A toy drone's nose camera is aimed by hand, and this part holds the camera module. Datum: middle of the tilt axis; x along the axis, y forward, z up.

1. The module's base is 5.5 mm square, from y −1.2 to 0.8. Its lens is 3.6 mm across and reaches y 4.1. It goes in from behind, and its flat cable leaves there.
2. The nose has a gap 9.9 mm wide. Slots 2.2 mm wide in both cheeks, open upward and closed later by the cover at z 1.1, run out to x ±6.1.
3. A foam brake pad, 8 × 3 mm, lies under the axis with its free top at z −3.72. It should be squeezed by 0.3 to 0.5 mm.
4. Tilt runs from level to 30° down. Fixed stops are a ledge at z −3.8, y −4 to −2, and a sill at z −4.4, y 1.7 to 3.7.
5. The front should follow the nose's curve, 45 mm in radius.
6. 300,000 a year.

A round barrel keeps the same squeeze on the brake pad at every angle. Its radius is 4.1 mm, so it would press 0.38 mm into the foam if it stayed on the axis. But the foam lifts the trunnions up to the cover. At 2.0 mm across they would rise 0.1 mm and leave 0.28 mm, which misses the least squeeze by 0.02 mm. So they are 2.1 mm across; they rise only 0.05 mm and leave 0.33 mm. The barrel is 9.6 mm wide in the 9.9 mm gap.

The part is injection moulded in ABS. It is drawn along the lens's axis and parted through the trunnions, so pocket and lens bore come from straight cores. The trunnions are 2.1 mm across and 12 mm over their ends, and drop into the slots from above.

The back is open for the module and its cable. The pocket is 5.6 mm high for the 5.5 mm base, and the module is glued in.

Both stops are on the part itself. A heel, 8 mm wide, reaches back to y −3.8 and rests on the ledge when level. The lower edge of the 5 mm high face plate meets the sill at 30°. The face plate is bowed to a 40 mm radius, close to the nose's. Two small grooves run along the top.

CAD program (build123d, mm):

```python
"""Camera housing. A barrel about x that looks along +y, open at the back."""

import math
from build123d import *

WALL = 1.0
DRAFT = 0.6             # degrees, on bosses, ribs and bores
NOTCH_W = 10.0
CAMERA_R = 4.1
CAMERA_W = 9.6
CAMERA_BACK = 1.2
TRUNNION_D = 2.1        # the foam lifts it only 0.05 to the cover, which keeps the squeeze
BEZEL = (5.0, 4.5)      # height and reach of the face plate
BEZEL_BOW = 40          # its radius in plan follows the nose
CAMERA_HEEL = (8.0, 3.8)        # width and reach of the stop behind the barrel
CAMERA_SLOT_X = 3.3
CAMERA_SLOTS = [(0.7, 3.5), (2.35, 2.55)]       # start and floor of the groove and of the notch ahead of it
SENSOR = (5.5, 2.0)     # side and depth of the module's base
LENS_D = 3.6


def both(half):
    """A whole outline, anticlockwise, from its right half."""
    return list(half) + [(-x, y, r) for x, y, r in reversed(half) if x]


def lofted(*wires):
    return Solid.make_loft(list(wires), ruled=True)


def pin(x, y, z0, z1, d, draft=DRAFT):
    """A round boss or core pin, d across at z0, that narrows toward z1."""
    h = abs(z1 - z0)
    plane = Plane((x, y, z0), x_dir=(1, 0, 0), z_dir=(0, 0, z1 - z0))
    return Solid.make_cone(d / 2, d / 2 - h * math.tan(math.radians(draft)), h, plane) if draft else Solid.make_cylinder(d / 2, h, plane)


def rib(x0, x1, y0, y1, z0, z1, draft=DRAFT):
    """A rib or window of that size at z0, which narrows toward z1."""
    e = abs(z1 - z0) * math.tan(math.radians(draft))
    (x0, x1), (y0, y1) = sorted((x0, x1)), sorted((y0, y1))
    ring = lambda z, i: Wire.make_polygon([(x0 + i, y0 + i, z), (x1 - i, y0 + i, z), (x1 - i, y1 - i, z), (x0 + i, y1 - i, z)])
    return lofted(ring(z0, 0), ring(z1, e))


def block(x0, x1, y0, y1, z0, z1):
    return Solid.make_box(abs(x1 - x0), abs(y1 - y0), abs(z1 - z0), Plane((min(x0, x1), min(y0, y1), min(z0, z1))))


along_y = Rot(-90, 0, 0)
with BuildPart() as housing:
    Cylinder(CAMERA_R, CAMERA_W, rotation=(0, 90, 0))
    with BuildSketch(Plane.XY):
        Polygon(*[(x, y) for x, y, _ in both([(CAMERA_W / 2 - 0.02, -CAMERA_BACK, 0), (CAMERA_W / 2, 0, 0), (CAMERA_W / 2 - 0.08, 5, 0)])], align=None)
    extrude(amount=5, both=True, mode=Mode.INTERSECT)
    Cylinder(TRUNNION_D / 2, NOTCH_W + 2 * WALL, rotation=(0, 90, 0))
    add(rib(-CAMERA_W / 2 + 0.1, CAMERA_W / 2 - 0.1, -BEZEL[0] / 2 - 0.02, BEZEL[0] / 2 + 0.02, 2.5, BEZEL[1] + 0.1).moved(along_y) & pin(0, BEZEL[1] - BEZEL_BOW, -5, 5, 2 * BEZEL_BOW, 0))
    add(block(-CAMERA_HEEL[0] / 2, CAMERA_HEEL[0] / 2, -CAMERA_HEEL[1], -0.5, -CAMERA_R + 0.3, -CAMERA_R + 0.3 + WALL))
    # pocket for the module, and the lens's bore
    half = SENSOR[0] / 2 + 0.05
    add([rib(-half - 0.3, half + 0.3, -half, half, -CAMERA_BACK, SENSOR[1] - CAMERA_BACK).moved(along_y),
         rib(-half, half, -2.1, 2.1, 0, 2.4).moved(along_y),
         pin(0, 0, 0, 5, LENS_D + 0.15).moved(along_y), pin(0, 0, BEZEL[1], BEZEL[1] - 0.3, LENS_D + 0.55, 40).moved(along_y)], mode=Mode.SUBTRACT)
    # two grooves in the top, each with a notch ahead of it
    add([block(x - 0.35, x + 0.35, y, 5, z, 5) for x in (-CAMERA_SLOT_X, CAMERA_SLOT_X) for y, z in CAMERA_SLOTS], mode=Mode.SUBTRACT)

result = housing.part
```
